A ceiling lift's drive needs a cover that closes its sides and floor between two end walls, whose outer faces are 276 mm apart. Measured from the centre of the roof above it, the walls offer M4 threads at y = ±123, 34 mm down, on both sides, in tabs whose outer faces are 233.6 mm apart; the gears reach 77 mm down. Rods pass 120 mm to either side. Two straps, 35 x 0.8 mm, leave downwards at x = 0, y = ±104, each through a guide plate fixed with two M4 screws 24 mm apart. A mains gland, 22 mm across its corners, stays on the wall's tab at the right side, y = -99, 34 mm down, when the cover comes off downwards. Above it a limit switch's plunger, 8.3 mm thick, sticks out to x = 123, at y = -96, 9 mm down. Each strap pulls about 160 N; with the load right down it leaves its drum 6.4 mm to one side, 38 mm above the guide plate, and so presses the plate sideways. The cover carries no other load, must be earthed, and is needed 1,000 times a year.

Only the straps load this part, each with at most about 160 x 6.4 / 38 = 27 N sideways on the floor. Even if a strip just 41 mm wide took that up both sides to the screws, 47 mm higher, it would see 27 / 2 x 47 / (41 x 1.2² / 6) = 64 MPa, and DC01 yields at about 140 or more. So I make it of 1.2 mm DC01 sheet; 2 mm would add about 0.6 kg overhead. It is laser cut, bent in four places and powder coated, with the earth point masked.

It is an open trough, 236 mm wide and 81 mm deep, which leaves 2 mm to the rods and about 3 mm under the gears. The sides drop 58 mm and then slope in to a flat floor 90 mm wide. The strap openings are 6 x 41 mm, so the webbing follows its guide plate and stays off the sheet's edge.

A notch 26 mm wide, open at the top and 47 mm deep, passes round the gland and the switch's plunger. The cover can therefore slide down without disturbing the mains lead. Four 4.5 mm side holes take the wall screws, and a 4 mm hole takes an earth stud.

CAD program (OpenSCAD, mm):

```openscad
// Cover.

$fn = 96;

THIN = 1.2;
CLEAR_M4 = 4.5; // clearance holes
SIDES = [-1, 1];
HOUSE_X = 118;
HOUSE_Y = 138;
HOUSE_SIDE = 58;
HOUSE_H = 81;
HOUSE_FLAT = 45;
SIDE_TAB_Z = 34;
TAB_Y = HOUSE_Y - 15;
NOTCH = [26, 47];
MAINS_Y = -99;
STRAP_W = 35;
STRAP_Y = 104;
STRAP_SLOT = 6;
GUIDE_HOLES = 24;
COVER_EARTH = [100, -42];
eps = 0.01;

GUIDE_SCREWS = [for (j = SIDES, i = SIDES) [i * GUIDE_HOLES / 2, j * STRAP_Y]];

// Cutters for holes.
module pierce(points, d, depth, both = false) {
    for (p = points)
        translate([p.x, p.y, (both ? -depth : 0) - eps])
            cylinder(d = d, h = (both ? 2 : 1) * depth + 2 * eps);
}

module rounded_rect(size, r) {
    offset(r = r) offset(delta = -r) square(size, center = true);
}

// Stands a drawing in y and z, extruded along x.
module on_yz() {
    rotate([90, 0, 90]) children();
}

// A solid block to the housing's outline, so far outside the middle of its skin.
module housing_block(offset, top, radius, length = 2 * HOUSE_Y) {
    x = HOUSE_X - THIN / 2;
    side = THIN / 2 - HOUSE_SIDE;
    bottom = THIN / 2 - HOUSE_H;
    slope = atan2(side - bottom, x - HOUSE_FLAT);
    // the top runs on by the radius and is cut off square
    half = [
        [x + offset, top + radius],
        [x + offset, side - offset * tan((90 - slope) / 2)],
        [HOUSE_FLAT + offset * tan(slope / 2), bottom - offset],
    ];
    rotate([90, 0, 0])
        linear_extrude(length, center = true)
            intersection() {
                offset(r = radius) offset(delta = -radius)
                    polygon(concat(
                        [for (p = half) [-p.x, p.y]],
                        [for (i = [2:-1:0]) half[i]]
                    ));
                translate([-2 * HOUSE_X, top - 2 * HOUSE_H])
                    square([4 * HOUSE_X, 2 * HOUSE_H]);
            }
}

module cover() {
    difference() {
        // bent sheet, with an inside bend radius of its own thickness
        housing_block(THIN / 2, -0.5, 2 * THIN);
        housing_block(-THIN / 2, -0.5 + eps, THIN, 2 * HOUSE_Y + 2 * eps);

        // strap slots and guide screws in the flat
        translate([0, 0, -HOUSE_H]) {
            for (j = SIDES)
                translate([0, j * STRAP_Y, -eps])
                    linear_extrude(2 * THIN + eps)
                        rounded_rect([STRAP_SLOT, STRAP_W + 6], 2);
            pierce(GUIDE_SCREWS, CLEAR_M4, 2 * THIN);
        }

        // side tab screws
        on_yz() pierce([for (j = SIDES) [j * TAB_Y, -SIDE_TAB_Z]], CLEAR_M4, HOUSE_X, both = true);

        // mains notch
        on_yz()
            linear_extrude(HOUSE_X + eps)
                translate([MAINS_Y, 0])
                    rounded_rect([NOTCH[0], 2 * NOTCH[1]], 3);

        // earth stud
        on_yz() pierce([COVER_EARTH], 4, HOUSE_X);
    }
}

cover();
```
